A spraying drone's rear arm ends in a round plug. This part holds the plug and carries its load into the centre frame. Sizes run inward from the centre of the part's outer end face.

- Plug: 35.8 mm across, 36 mm deep, with a 52 mm flange against the end face. It is glued in. It has M5 threads at 10 and 26 mm on both sides, and 3 mm dowels at 18 mm, top and bottom, which hold it true while the glue sets.
- Frame: two flat decks, 40 mm apart, lie above and below. Each has six 4.5 mm holes, at 53, 71 and 89 mm and 14.5 mm either side of the axis. The decks are 2 mm thick.
- An 8 mm and a 3 mm lead run through to the inner end.
- Load: 220 N upward, 486 mm outside the end face.
- The same piece must serve left and right.
- Mist and daily washing.
- 1,000 a year.

The arm's moment is greatest at the first deck screws: 220 N x (486 + 53) mm = 119 N·m. The decks ask for flat faces 40 mm apart and the plug for a round bore, so the section is a 40 mm square with a 36 mm bore. That leaves 2 mm at the middle of each side and thick corners, where the M4 screws get 6 mm of thread without nuts.

It is extruded in 6061-T6 with a 35 mm bore, sawn to 98 mm, bored to 36 mm, drilled and tapped in a jig, deburred and anodised. An extruded bore can be off by 0.3 mm or more, and the plug has only 0.2 mm of play. The M4 holes are 9.6 mm deep and break into the bore 7.4 mm down: stopping short of it would leave less than 1.4 mm beyond the screws for the tap's lead, which takes 2.1 mm. Sharp breakthroughs or a sharp inner end can chafe the leads, so after tapping and before anodising an abrasive nylon brush smooths the breakthroughs, and the bore's inner end is rounded by 0.5 mm. Less the screw holes, the section still has about 92,000 mm⁴, so the stress is 119,000 x 20 / 92,000 = 26 MPa.

The side holes are 5.5 mm for the M5 screws, and the dowel holes are reamed. The bore leaves 0.1 mm round the plug for the glue, which carries the moment at the end face in shear: 220 x 486 / (π x 18² x 36) = 2.9 MPa. All holes mirror about the long axis, so one piece fits both sides. Four M3 threads also enter the top near the outer end. They hold no part, and M3 x 4 screws only close them, so threads and screws can be left out; the model still has the threads.

CAD program (build123d, mm):

```python
"""Rear stub."""

from collections import namedtuple
from build123d import *

Y = Vector(0, 1, 0)
Z = Vector(0, 0, 1)
BOTH = (-1, 1)
ON_FLOOR = (Align.CENTER, Align.CENTER, Align.MIN)
PITCH = {2.5: 0.45, 3: 0.5, 4: 0.7, 5: 0.8, 6: 1.0}
CLEAR = {3: 3.4, 4: 4.5, 5: 5.5, 6: 6.6}
Drilled = namedtuple("Drilled", "at along d depth tap thread pitch reamed", defaults=(0, 0, 0, False))


def tapped(at, along, size, thread, through=False, pitch=0):
    step = pitch or PITCH[size]
    return Drilled(Vector(at), Vector(along), round(size - step, 2), thread + (2 if through else 3 * step), size, thread, pitch)


def dowelled(at, along, depth):
    return Drilled(Vector(at), Vector(along), CLOCK_D + PIN_BOND, depth, reamed=True)


FRONT, REAR = -1, 1
FRAME_H = 40
STUB_BORE, STUB_CORNER, STUB_SCREW_Y = 36, 3, 14.5
STUB_L = {FRONT: 227, REAR: 98}
STUB_SCREW_X = {FRONT: (128, 160, 216), REAR: (53, 71, 89)}  # from the outer end
STUB_EXIT_X, STUB_EXIT_D = 186, 18
ANTENNA_X, ANTENNA_Y, ANTENNA_STUD = 96, 14, 7
PLUG_SCREW_X = (10, 26)
MOUTH_SCREWS = [(-x, y * STUB_SCREW_Y) for x in (5, 25) for y in BOTH]
PIN_BOND = 0.03  # the dowels slide in and are bonded
CLOCK_D = 3
ROOT_PIN_X = 18
BORE_END_R = 0.5  # the leads leave over this edge


def rod(at, along, d, length, mode=Mode.ADD):
    with Locations(Plane(Vector(at), z_dir=Vector(along))):
        Cylinder(d / 2, length, align=ON_FLOOR, mode=mode)


def drill(holes):
    for hole in holes:
        start = Vector(hole.at) - Vector(hole.along) * 0.001
        rod(start, hole.along, hole.d, hole.depth, Mode.SUBTRACT)
        if hole.tap:
            rod(start, hole.along, hole.tap, hole.thread, Mode.SUBTRACT)


def stub_holes(end):
    half, wall = FRAME_H / 2, (FRAME_H - STUB_BORE) / 2
    holes = [*(Drilled((-x, y * half, 0), Y * -y, CLEAR[5], wall + 2) for x in PLUG_SCREW_X for y in BOTH), *(dowelled((-ROOT_PIN_X, 0, z * half), Z * -z, wall + 1.5) for z in BOTH),
             *(tapped((-x, y * STUB_SCREW_Y, z * half), Z * -z, 4, 7.5) for x in STUB_SCREW_X[end] for y in BOTH for z in BOTH), *(tapped((x, y, half), -Z, 3, 5) for x, y in MOUTH_SCREWS)]
    if end == FRONT:  # the motor lead's exit and the antenna's thread, 1/4-36, are on both sides, so that one stub serves left and right; the spare thread drains it
        holes += [*(Drilled((-STUB_EXIT_X, y * half, 0), Y * -y, STUB_EXIT_D, wall + 6) for y in BOTH),
                  *(tapped((-ANTENNA_X, y * ANTENNA_Y, -half), Z, 6.35, ANTENNA_STUD + 4, pitch=0.7)._replace(depth=2 * ANTENNA_STUD) for y in BOTH)]
    return holes


def stub_section():
    with BuildSketch() as sketch:
        RectangleRounded(FRAME_H, FRAME_H, STUB_CORNER)
        Circle(STUB_BORE / 2, mode=Mode.SUBTRACT)
    return sketch.sketch


end = REAR

with BuildPart() as part:
    with BuildSketch(Plane.YZ):
        add(stub_section())
    extrude(amount=-STUB_L[end])
    fillet(part.faces().sort_by(Axis.X)[0].inner_wires()[0].edges(), BORE_END_R)
    drill(stub_holes(end))  # the M4 holes break into the bore, and are brushed smooth there before anodising

result = part.part
```
